Two of these go across the inside of a small robot's hull, so 120 a year. Each ties the side walls together and carries one end of the control board.

Take the middle of the part as datum. The walls offer pockets 8.2 mm wide and 10.6 mm high, with R1.5 corners and floors 48 mm either side of the middle. An M3 screw comes through each floor on the pocket's centre and reaches 7.5 mm past it. A 4 x 1 O-ring round the screw, in a recess 6 mm across and 0.75 mm deep in the floor, seals against your end face. The board hangs below with its upper face 7 mm under the pocket's centre line. Its two 3.2 mm holes are 28 mm either side of the middle, and its M3 screws come from below, 6.4 mm past that face. Allow 150 N of push or pull along the length. It is dry inside.

Load hardly matters here. An 8 mm square bar still has 40 mm² where a 3 mm hole crosses it, so 150 N makes under 4 MPa. The pockets and the O-ring set the section: the ring is 6 mm across outside, and an 8 mm end face covers it all round.

I mill it from 6061, 96 mm long, so the ends land on both pocket floors and fix the distance between the walls. Each end has a blind M3 thread 8.5 mm deep for the 7.5 mm of screw. Being blind, it also leaves no way into the hull past the thread. Square ends in the pockets stop the bar turning while the screws are tightened.

Two bosses, 7 mm in diameter and 3 mm high, bring the seats down to the board. Only they touch it, so the rest of the bar stays clear of its upper face. Their M3 holes run right through the bar, which makes them easy to tap. The vertical end edges have a 0.3 mm chamfer to find the pockets.

The model, in FreeCAD:

```python
"""Board bridge. Ties the side plates together, and carries the board on two bosses. Drawn upside down: z points down, toward the board"""

import FreeCAD as App
import Part
from FreeCAD import Vector

LEAD_IN = 0.3
CORE = {3: 2.5, 4: 3.3}
RUN_OUT = 2  # of a blind hole, past its thread
BRIDGE_W, BRIDGE_END_X, BRIDGE_BOSS_D, BRIDGE_BOSS_H, BRIDGE_THREAD = 8, 48, 7, 3, 8.5
BOARD_HOLE_X = 28


def blind_thread(d, depth, place, direction):
    """A tapped hole with its run-out, from place into the part along direction."""
    thread = Part.makeCylinder(d / 2, depth, place, direction)
    core = Part.makeCylinder(CORE[d] / 2, depth + RUN_OUT, place, direction)
    return thread.fuse(core)


bridge = Part.makeBox(2 * BRIDGE_END_X, BRIDGE_W, BRIDGE_W, Vector(-BRIDGE_END_X, -BRIDGE_W / 2, -BRIDGE_W / 2))
upright_edges = [e for e in bridge.Edges if abs(e.CenterOfMass.z) < 0.01]
bridge = bridge.makeChamfer(LEAD_IN, upright_edges)

bosses = []
holes = []
for s in (-1, 1):
    x = s * BOARD_HOLE_X
    bosses.append(Part.makeCylinder(BRIDGE_BOSS_D / 2, BRIDGE_BOSS_H, Vector(x, 0, BRIDGE_W / 2)))
    holes.append(Part.makeCylinder(3 / 2, BRIDGE_W + BRIDGE_BOSS_H + 2, Vector(x, 0, -BRIDGE_W / 2 - 1)))
    holes.append(blind_thread(3, BRIDGE_THREAD, Vector(s * BRIDGE_END_X, 0, 0), Vector(-s, 0, 0)))

bridge = bridge.multiFuse(bosses).removeSplitter()
result = bridge.cut(holes)
Part.show(result)
```
